Current has to get from each lower terminal of a panelboard's main breaker to the bar that feeds the branches. Design the conductor for that step: 125 A continuous, 240 V, in rooms up to 40 °C.

Take the M8 bolt hole in the bar as datum. The bar is 20 mm wide and ends 10 mm above this hole. The breaker's terminal is a strap 24 mm wide. Its M8 hole lies 40 mm further up, and its face 30 mm nearer the front than the bar's. The strap's lower edge is 30 mm above the datum. Both joints are bolted from the front, with washers 18 mm across, and must stay within reach of a straight key.

Two of these run side by side, 70 mm apart. At the 17 kA peak of a fault they repel with 830 N/m.

Each board takes two, so 10,000 a year.

The two faces are parallel but 30 mm apart in depth, so a flat bar with two right-angle bends joins them. A section of 20 x 5 mm gives 125/100 = 1.25 A/mm². It is copper, cropped to length and bent on the brake round a 5 mm radius. The 8.4 mm holes are drilled in a jig after bending, so their 40 mm pitch doesn't depend on the bends.

The riser's middle stands 21 mm from the lower hole. There the lower bend starts at 13.5 mm, clear of the washer, which reaches 9 mm. The upper leg is flat from 28.5 mm, just before the strap's edge at 30 mm. The upper leg leads away, so a straight key reaches both bolts.

Each end runs 10 mm past its hole. In a fault, at most 830 x 0.09 = 75 N pushes the link sideways, which its two M8 bolts hold.

The part in OpenSCAD (millimetres):

```openscad
// Main link.

$fn = 96;
eps = 0.01;

CLEARANCE_HOLE_8 = 8.4;
BAR_W = 20;
BAR_T = 5;
BAR_HIGH = 13;
BAR_BOLT_Z = 318;
BAR_TOP = BAR_HIGH + BAR_T;
LINK_RISER_Z = 339;
LINK_END = 10;
LINK_BEND = 5;
PEDESTAL_HIGH = 23;
BACK_SHEET_T = 1;
MAIN_SEAT = PEDESTAL_HIGH + BACK_SHEET_T;
MAIN_Z = 430;
MAIN_SPLIT = 24;
MAIN_TERMINAL = 72;

LINK_RISE = MAIN_SEAT + MAIN_SPLIT - BAR_TOP;
LINK_REACH = MAIN_Z - MAIN_TERMINAL - BAR_BOLT_Z;

function arc(centre, radius, start, end, steps = $fn / 4) =
    [for (i = [0 : steps])
        let (a = start + (end - start) * i / steps)
        centre + radius * [cos(a), sin(a)]];

// The section of a strip that is bent up and then level again, with LINK_BEND as its inside radius.
module band() {
    riser = LINK_RISER_Z - BAR_BOLT_Z;
    outside = LINK_BEND + BAR_T;
    top = LINK_RISE + BAR_T;
    lower_bend = [riser + BAR_T / 2 - outside, outside];
    upper_bend = [riser - BAR_T / 2 + outside, top - outside];

    polygon(concat(
        [[-LINK_END, 0]],
        arc(lower_bend, outside, -90, 0),
        arc(upper_bend, LINK_BEND, 180, 90),
        [[LINK_REACH + LINK_END, LINK_RISE], [LINK_REACH + LINK_END, top]],
        arc(upper_bend, outside, 90, 180),
        arc(lower_bend, LINK_BEND, 0, -90),
        [[-LINK_END, BAR_T]]
    ));
}

module link() {
    difference() {
        rotate([90, 0, 90])
            linear_extrude(height = BAR_W, center = true)
                band();
        for (y = [0, LINK_REACH])
            translate([0, y, -eps])
                cylinder(d = CLEARANCE_HOLE_8, h = LINK_RISE + BAR_T + 2 * eps);
    }
}

link();
```
